An optical encoder sits on the rear bracket of a servo motor. Its base must place the detector board within 0.1 mm of true to the shaft and keep the board's solder side off the metal.

Measure from the bracket's rear face, z toward the back, and the shaft axis. The bracket has a true 24 mm bore, 2.4 mm deep with a 0.5 mm chamfer at its mouth, and three M2.5 threads at 25 mm radius, at 90°, 210° and 330°. A disc hub turns in the middle: its 12 mm barrel passes through the base, and its 19 mm flange runs clear of it, from z = 2.8 to 4.3.

The board is 1 mm thick and its underside lies at z = 1.5. It has 1.5 mm locating holes at (±10.5, −15.8) and M2 screws at (±9.5, −20.5), which go on into the bracket. A header's nine pins are soldered into it in a row at y = −23.5, 1.27 mm apart, and end 0.1 mm inside its underside. A dust ring 58 mm across stands on the same level and must be centred and closed off against dust.

Room is 66 mm across. Expect 110 °C. Yearly need: 50,000.

Accuracy at 110 °C and electrical insulation point to a moulding in PPS with 40% glass, which holds its size when hot.

A short pilot, 23.97 mm across, centres the base in the bracket's bore with 0.015 mm a side. It has no draft, which so short a pilot can do without. Two 1.46 mm pegs then place the board with 0.02 mm a side. The moulder must hold ±0.03 mm on the pilot's diameter, on the pegs' diameter and on the pegs' place. That adds 0.06 mm, so the worst case is 0.015 + 0.02 + 0.06 = 0.095 mm. At its largest the pilot still just enters the bore. A drafted 23.9 mm pilot would have 0.06 mm a side where the bore's chamfer ends, and could miss the 0.1 mm by about 0.04 mm. The pegs stand 1.4 mm high, so they pass right through the board.

The plate is 1.5 mm thick, as the board's level requires. Were it flat under the header's joints, solder that stands proud there would tilt the board. So the plate has a pocket under them, 13 × 3 mm and 0.5 mm deep, which leaves 1 mm of plastic over the metal. Its 21 mm centre hole clears the hub's turning barrel by 4.5 mm all round, and lets the flange through with 1 mm a side. Round the edge a rim 1 mm high encloses the dust ring with 0.15 mm a side, before the ring's draft. It centres the ring and makes the dust's path turn a corner. The rim is 61.3 mm across, inside the 66 mm allowed.

The five screws pass through plain holes and grip in the bracket, so the plastic needs no threads.

The model, in build123d:

```python
"""Encoder base. It lies on the bracket at z = 0. It is drawn with z toward the back."""

import math
from build123d import *

MOULD_DRAFT = 1
ROOT_R = 0.5  # in the inside corners of castings and mouldings
CLEAR = {2: 2.2, 2.5: 2.8, 3: 3.4, 4: 4.5}
SLIGHT_DRAFT = 0.5
BRACKET_BORE = 24
ENCODER_D, ENCODER_PCD, ENCODER_SCREW_ANGLE = 58, 50, 90
BASE_T, BASE_PILOT_H, WALL = 1.5, 1.5, 1.5
DETECTOR_SCREW = (9.5, 20.5)
DETECTOR_PEG = (10.5, 15.8)
DETECTOR_PEG_D = 1.46
DETECTOR_PEG_H = 1.4
HEADER_AT = 23.5
JOINT_POCKET_L, JOINT_POCKET_W, JOINT_POCKET_DEPTH = 13, 3, 0.5
HUB_FLANGE_D = 19


def turned(point, angle):
    c, s = math.cos(math.radians(angle)), math.sin(math.radians(angle))
    return (point[0] * c - point[1] * s, point[0] * s + point[1] * c)


def around(point, count, start=0):
    return [turned(point, start + 360 * k / count) for k in range(count)]


def lean(height, angle):
    return height * math.tan(math.radians(angle))


ENCODER_SCREWS = around((ENCODER_PCD / 2, 0), 3, ENCODER_SCREW_ANGLE)
DETECTOR_SCREWS = [(side * DETECTOR_SCREW[0], -DETECTOR_SCREW[1]) for side in (1, -1)]
DETECTOR_PEGS = [(side * DETECTOR_PEG[0], -DETECTOR_PEG[1]) for side in (1, -1)]


def figure(points, plane=Plane.XY):
    """A face through the points; a third number rounds that corner."""
    corners = [point[:2] for point in points]
    clockwise = sum(a[0] * b[1] - a[1] * b[0] for a, b in zip(corners, corners[1:] + corners[:1])) < 0
    with BuildSketch(plane) as sketch:
        Polygon(*(corners[::-1] if clockwise else corners), align=None)
        for x, y, *radius in points:
            if radius:
                fillet(sketch.vertices().sort_by_distance((x, y, 0))[0], radius[0])
    return sketch.sketch


def section(points):
    """Half a section through the axis: radius, z."""
    return figure(points, Plane.XZ)


def discs(points, diameter, z):
    with BuildSketch(Plane.XY.offset(z)) as sketch:
        with Locations(*points):
            Circle(diameter / 2)
    return sketch.sketch


def drafted(sketch, height, angle):
    """The sketch extruded, with its walls leaning inward by that angle."""
    plane = Plane(sketch.faces()[0])
    with BuildPart() as prism:
        for solid in extrude(sketch, height, mode=Mode.PRIVATE).solids():
            walls = [face for face in solid.faces() if abs(face.normal_at().dot(plane.z_dir)) < 0.5]
            add(solid.draft(walls, plane, math.copysign(angle, height)))
    return prism.part


pilot, seat, top = BRACKET_BORE / 2 - 0.015, ENCODER_D / 2 + 0.15, BASE_T + 1  # the pilot is short enough to go without draft; the seat takes the dust ring
rim = seat + WALL
with BuildPart() as base:
    revolve(section([(0, -BASE_PILOT_H), (pilot - 0.3, -BASE_PILOT_H), (pilot, 0.3 - BASE_PILOT_H), (pilot, 0, ROOT_R),
                     (rim, 0), (rim - lean(top, MOULD_DRAFT), top), (seat + 0.2, top), (seat, BASE_T, 0.3), (0, BASE_T)]), Axis.Z)
    Hole(HUB_FLANGE_D / 2 + 1)
    with Locations(*ENCODER_SCREWS):
        Hole(CLEAR[2.5] / 2)
    with Locations(*DETECTOR_SCREWS):
        Hole(CLEAR[2] / 2)
    add(drafted(discs(DETECTOR_PEGS, DETECTOR_PEG_D, BASE_T), DETECTOR_PEG_H, SLIGHT_DRAFT))  # they place the sensor under the tracks
    with BuildSketch(Plane.XY.offset(BASE_T), mode=Mode.PRIVATE) as plan:  # room for the solder of the header's joints
        with Locations((0, -HEADER_AT)):
            RectangleRounded(JOINT_POCKET_L, JOINT_POCKET_W, ROOT_R)
    add(drafted(plan.sketch, -JOINT_POCKET_DEPTH, MOULD_DRAFT), mode=Mode.SUBTRACT)
    chamfer(base.edges().group_by(Axis.Z)[-1], 0.3)

result = base.part
```
